- Shelf between the four legs of a parts washer, for cans and tools. It also ties the legs together.
- The legs are steel angles. Their inner faces stand 681.6 mm apart lengthwise and 429.6 mm front to back.
- Each leg offers two 6.6 mm holes for M6 screws, one per face, 194.5 mm above the floor. The holes are 602 mm apart along the long sides and 350 mm along the short ones.
- Nuts and 11.8 mm washers go on the inside. The shelf must come off with hand tools.
- Load: 20 kg spread out, at worst all of it along one long edge.
- Degreaser drips from the tank, whose base is 545 mm above the floor.
- 20,000 shelves a year.

The screws enter from the sides, so the shelf needs upright faces, and those same faces can carry the load. I press it from 1.2 mm DC01 with a 21 mm flange turned down on all four sides.

The worst case is 196 N along one long edge: 196 N x 602 mm / 8 = 14.7 N m. The flange and a 32 mm strip of the top have a section modulus of about 146 mm³, which gives about 100 MPa. Soft DC01 yields at about 140 MPa.

The eight holes lie 10.5 mm below the top, in the middle of the flange, so the washers sit flat and clear of the bend. The flanges stop 4 mm short of the corners. They don't run into each other or into the bend of the leg.

The middle of the top is sunk by 2 mm over about 618 x 366 mm. It holds roughly 0.45 L of drips, and its raised border helps to keep cans from sliding off.

CAD program (build123d, mm):

```python
"""Lower shelf."""

from math import radians, tan
from build123d import *

STAND_L = 684
STAND_W = 432
LEG_T = 1.2
LEG_MID = 41
M6_HOLE = 6.6
SHELF_SCREW_DROP = 10.5
SHELF_H = 21
SHELF_T = 1.2
SHELF_BORDER = 32
SHELF_DIP = 2
SHELF_GAP = 4
SHELF_L, SHELF_W = STAND_L - 2 * LEG_T, STAND_W - 2 * LEG_T
HIGH = Align.CENTER, Align.CENTER, Align.MAX


def bent(t, *points, r=None):
    """The section of bent sheet about its middle line; the inside radius is t unless given."""
    with BuildSketch() as section:
        with BuildLine():
            FilletPolyline(*points, radius=(r or t) + t / 2)
        trace(line_width=t)
    return section.sketch


def emboss(places, t, length, width, corner, height, slope=45, blend=0):
    """Raises a form with a flat top of length x width out of the sheet's face at each place; without a corner its ends are round."""
    run = height * tan(radians(slope))
    with BuildPart() as form:
        with BuildSketch():
            if corner:
                RectangleRounded(length + 2 * run, width + 2 * run, corner + run)
            else:
                SlotOverall(length + 2 * run, width + 2 * run)
        extrude(amount=height, taper=slope)
        if blend:
            Box(length + 2 * run + blend, width + 2 * run + blend, t / 2, align=HIGH)
            root, top = form.faces().filter_by(Plane.XY).sort_by(Axis.Z)[1:]
            fillet(root.inner_wires()[0].edges() + top.edges(), blend)
    add([place * form.part for place in places])
    add([place * Pos(0, 0, -t) * form.part for place in places], mode=Mode.SUBTRACT)


def flanged(length, width, height, t, cut):
    """A panel, top on z = 0, with four flanges turned down; they stop cut short of its corners."""
    with BuildPart() as panel:
        for plane, across, along in ((Plane.YZ, width, length), (Plane.XZ, length, width)):
            edge = across / 2 - t / 2
            with BuildSketch(plane):
                add(bent(t, (-edge, -height), (-edge, -t / 2), (edge, -t / 2), (edge, -height)))
            extrude(amount=along / 2 - cut, both=True)
    return panel.part


def shelf_pressing():
    with BuildPart() as shelf:
        add(flanged(SHELF_L, SHELF_W, SHELF_H, SHELF_T, SHELF_GAP))
        emboss([Pos(0, 0, -SHELF_T) * Rot(180, 0, 0)], SHELF_T, SHELF_L - 2 * SHELF_BORDER, SHELF_W - 2 * SHELF_BORDER, 20, SHELF_DIP, 55, 4)
    return shelf.part


with BuildPart() as shelf:
    add(shelf_pressing())
    for plane, side in ((Plane.XZ, STAND_L), (Plane.YZ, STAND_W)):
        with BuildSketch(plane):
            with Locations((0, -SHELF_SCREW_DROP)), GridLocations(side - 2 * LEG_MID, 0, 2, 1):
                Circle(M6_HOLE / 2)
        extrude(amount=STAND_L, both=True, mode=Mode.SUBTRACT)

result = shelf.part
```
